A small speaker sits in a ring inside a toy's head and must be held there without rattling. Design what holds it.

- The speaker weighs 5 g. Its magnet is 13 mm across and stands 2.5 mm out of the speaker's frame, and the magnet's back face is the datum plane.
- Two screw bosses end on that same plane, 19 mm to either side of the magnet's centre, for 2.3 mm thread-forming screws.
- Two solder tags lie 10 mm below the centre and 3 mm to either side; keep clear of them.
- The magnet must be pressed steadily into its seat, and mustn't slip sideways when the toy is dropped.
- Room temperature, 200,000 a year. No separate spring or foam.

Bosses and magnet end on one plane, so a flat bar would only just touch. I add a 4 mm pad, 0.3 mm high, at the bar's middle. When the screws are tight, the bar has to bend by that amount and acts as its own spring.

The bar is ABS, 7 mm wide and 1.6 thick, on a 38 mm span. Depending on how firmly the screws hold its ends, 0.3 mm of bending gives roughly 3 to 12 N. The speaker weighs 0.05 N, so that is ample. With the ends held rigidly, the stress beside a screw hole is about 20 MPa, so the bar may relax a little, but it has force to spare.

A ring 1 mm high and 13.4 mm inside surrounds the magnet and stops it from slipping sideways. It is 15.8 mm across outside, so it stays clear of the solder tags. The piece has no undercuts and leaves a simple two-part mould.

The part in CadQuery (millimetres):

```python
"""Speaker clamp. A springy bar whose pad is drawn 0.3 into the speaker's magnet."""

import cadquery as cq

THIN = 1.6
CLEAR_D = 2.6
SPEAKER_MAGNET_D = 13
CLAMP_SCREWS = [(-19, 0), (19, 0)]

disc = cq.Workplane("XY").circle(SPEAKER_MAGNET_D / 2 + 1.4).extrude(-THIN)
rim = (
    cq.Workplane("XY")
    .circle(SPEAKER_MAGNET_D / 2 + 1.4)
    .circle(SPEAKER_MAGNET_D / 2 + 0.2)
    .extrude(1)
)
pad = cq.Workplane("XY").circle(4 / 2).extrude(0.3)

clamp = (
    cq.Workplane("XY")
    .slot2D(2 * CLAMP_SCREWS[1][0] + 7, 7)
    .extrude(-THIN)
    .union(disc)
    .pushPoints(CLAMP_SCREWS)
    .hole(CLEAR_D)
    .union(rim)
    .union(pad)
)

result = clamp
```
